- One piece a year, for a studio machine that stands on two plate legs.
- Job: ties the legs together 200 mm above the floor, so that they do not rock on their feet.
- Legs: each has a housing in its inner face, 40.6 mm high, 2 mm deep and open across the leg's 100 mm width. The two housing floors are 752 mm apart.
- Each leg has two 5.5 mm holes, 11 mm above and below the housing's middle. 14 mm of leg is left behind the housing.
- Load: 50 N pushed endways at 900 mm height. If the upper corners give no help, each end of this piece takes 50 × 900 / 2 = 22.5 N·m.
- Wiped with damp cloths.

The job is bending in the vertical plane, so the bar stands on edge. A 40 x 10 mm flat in aluminium 6061-T6 fills the housings with 0.6 mm to spare for stock tolerance and coating. Its stress is 22,500 / (10 × 40² / 6) = 8 MPa, and about 9 MPa where the screw threads weaken its ends.

It is sawn to 752 mm, so both ends seat on the housing floors and set the distance between the legs.

Each end gets two M5 threads, 13 mm deep and 22 mm apart. If the upper screw alone resists, it pulls 22,500 / 31 = 730 N about the bar's lower edge, which is modest for M5. The 10 mm thickness leaves 2.5 mm of metal on each side of the threads. Black anodising protects it from paint and water.

The model, in build123d:

```python
"""Stretcher."""

from build123d import *

SIDES = (-1, 1)
PITCH = {3: 0.5, 4: 0.7, 5: 0.8, 6: 1, 8: 1.25, 10: 1.5}
TAP_DRILL = {3: 2.5, 4: 3.3, 5: 4.2, 6: 5, 8: 6.8, 10: 8.5}
FRAME_L = 770
LEG_T = 16
LEG_TONGUE = 5
LEG_X = FRAME_L / 2 + LEG_TONGUE
GROOVE = 2  # depth of the housing in each leg
STRETCHER_H = 40
STRETCHER_T = 10
STRETCHER_BOLT = 11
STRETCHER_THREAD = 13
STRETCHER_L = 2 * (LEG_X - LEG_T + GROOVE)
DOWN = (Align.CENTER, Align.CENTER, Align.MAX)


def mouths(places, out):
    """Places on a face that looks along out."""
    return Locations(*[Plane(place, z_dir=out) for place in places])


def drilled(places, out, d, depth):
    with mouths(places, out):
        Cylinder(d / 2, depth, align=DOWN, mode=Mode.SUBTRACT)


def tapped(places, out, m, depth):
    """A blind thread; the drill goes three pitches deeper."""
    drilled(places, out, m, depth)
    drilled(places, out, TAP_DRILL[m], depth + 3 * PITCH[m])


with BuildPart() as bar:
    Box(STRETCHER_L, STRETCHER_T, STRETCHER_H)
    for end in SIDES:
        tapped([(end * STRETCHER_L / 2, 0, s * STRETCHER_BOLT) for s in SIDES], (end, 0, 0), 5, STRETCHER_THREAD)

result = bar.part
```
